A drone's gimbal camera hangs from soft rubber mounts. Between mounts and camera goes this plate.

All positions are from the camera's pan axis.
- Four rubber mounts stand under the plate, 14 mm across, at the corners of a rectangle 92 × 76 mm. Each takes an M3 screw from above.
- The camera's base, 84 mm across, hangs beneath. It has four M3 holes on a 60 mm circle, at 45° to the rectangle's sides.
- Two leads, 3.5 mm thick, rise from the base 4 mm on either side of the axis.
- The camera weighs 1.6 kg, but up to 4 kg may hang here. A hard landing brings 7 g.

The plate sits inside the drone's nose, out of the airstream, but damp outside air reaches it through the open 4 mm gap round the camera. One per aircraft, 60 a year.

Everything here is flat, so a laser-cut sheet needs no further shaping. I use 2 mm aluminium 5052-H32, deburred and anodised, which stands up to damp air.

The outline is 106 × 90 mm: the mounts' rectangle plus one mount diameter, with 7 mm corners that follow the mounts. Each mount is covered fully and nothing stands out beyond it.

At 7 g, 4 kg pulls with 275 N, or 69 N at each corner. With 30 mm from a mount to the nearest camera screw, that bends the plate with 2.1 N m. A cut across the corner through that screw leaves about 82 mm of plate, so the mean stress is 2,070 / (82 × 2² / 6) = 38 MPa, well below the alloy's yield.

Eight 3.4 mm holes take the M3 screws. A 30 mm hole in the middle lets the leads rise.

The part in build123d (millimetres):

```python
"""Camera plate."""

import math
from build123d import *

CLEAR = {2.2: 2.5, 3: 3.4, 4: 4.5, 5: 5.5, 6: 6.6}
CAMERA_PCD = 60
DAMPERS = (92, 76)
DAMPER_D = 14
CAMERA_PLATE_T = 2
CUT = Mode.SUBTRACT


def corners(width, height):
    return [(x * width / 2, y * height / 2) for x in (-1, 1) for y in (-1, 1)]


def ring_of(diameter, count, start=0):
    return [(diameter / 2 * math.cos(a), diameter / 2 * math.sin(a)) for a in (math.radians(start + 360 * k / count) for k in range(count))]


with BuildPart() as part:
    with BuildSketch():
        RectangleRounded(DAMPERS[0] + DAMPER_D, DAMPERS[1] + DAMPER_D, DAMPER_D / 2)
        Circle(15, mode=CUT)
        with Locations(*corners(*DAMPERS), *ring_of(CAMERA_PCD, 4, 45)):
            Circle(CLEAR[3] / 2, mode=CUT)
    extrude(amount=CAMERA_PLATE_T)

result = part.part
```
